- Connects a turning crank to a rocker, so that a brush swings to and fro over a row of screws.
- Datum is the crank's axis. The rocker's axis lies 90 mm to the left and 83 mm up. Crank radius is 10 mm, rocker radius 15 mm.
- With the brush hanging plumb, the rocker points up to the right at 45 degrees. The brush must swing at least 40 degrees each way from there.
- Both pins are steel shoulders, 4 mm in diameter and 6 mm long, seated in one plane. Each carries a 0.5 mm washer.
- A gear's teeth end 1 mm ahead of that plane. A guard's roof lies 21.7 mm above the rocker's axis.
- 35 cycles a minute, without oil or grease.
- If the brush jams in mid-swing, the crank pushes with 1.9 N m / 0.010 m = 190 N.
- 400 needed yearly.

The length between eyes sets where the brush swings. At 122.3 mm, the positions where crank and link fall in line put the brush 41 degrees to one side of plumb and 43 to the other.

Acetal runs dry on steel pins, so the eyes need no bushes. The link is laser-cut from 5 mm sheet. The two eyes are then drilled in a jig to 4.1 mm, for a round running fit at the right distance.

With the washer, 5 mm of thickness leaves 0.5 mm of end play on the 6 mm shoulders, so tightening the pins can't clamp the link.

It is 10 mm wide with round ends. At the top of its swing the upper end passes 1.8 mm under the guard's roof. In its own plane it buckles at π² x 2,800 x 417 / 122.3² = 770 N, four times the jam load. Flatwise, even with its eyes free to tilt, it holds 192 N, just over that load.

CAD program (FreeCAD, mm):

```python
"""Link, lying flat. The origin is the middle of the crank pin's eye, not the crank's axis; x runs to the rocker pin's eye.
CRANK_PIN and ROCKER_PIN are given as (distance to the right of the rocker's axis, height over the floor)."""

import FreeCAD as App
import Part
from FreeCAD import Vector
from math import cos, dist, radians, sin

WHEEL_Z = 165
MODULE = 1.5
GEAR_TEETH = 96
PINION_TEETH = 24
MOTOR_X = MODULE * (GEAR_TEETH + PINION_TEETH) / 2
BRUSH_Z = 248
CRANK, ROCKER, CRANK_ANGLE = 10, 15, 45
LINK_T = 5
LINK_W = 10
LINK_EYE = 4.1
CRANK_PIN = (MOTOR_X + CRANK * cos(radians(CRANK_ANGLE)), WHEEL_Z + CRANK * sin(radians(CRANK_ANGLE)))
ROCKER_PIN = (ROCKER * cos(radians(CRANK_ANGLE)), BRUSH_Z + ROCKER * sin(radians(CRANK_ANGLE)))
LINK_L = dist(CRANK_PIN, ROCKER_PIN)

r = LINK_W / 2
outline = Part.Wire([
    Part.LineSegment(Vector(0, -r, 0), Vector(LINK_L, -r, 0)).toShape(),
    Part.Arc(Vector(LINK_L, -r, 0), Vector(LINK_L + r, 0, 0), Vector(LINK_L, r, 0)).toShape(),
    Part.LineSegment(Vector(LINK_L, r, 0), Vector(0, r, 0)).toShape(),
    Part.Arc(Vector(0, r, 0), Vector(-r, 0, 0), Vector(0, -r, 0)).toShape(),
])
link = Part.Face(outline).extrude(Vector(0, 0, LINK_T))
for x in (0, LINK_L):
    link = link.cut(Part.makeCylinder(LINK_EYE / 2, LINK_T + 2, Vector(x, 0, -1)))

result = link
Part.show(result)
```
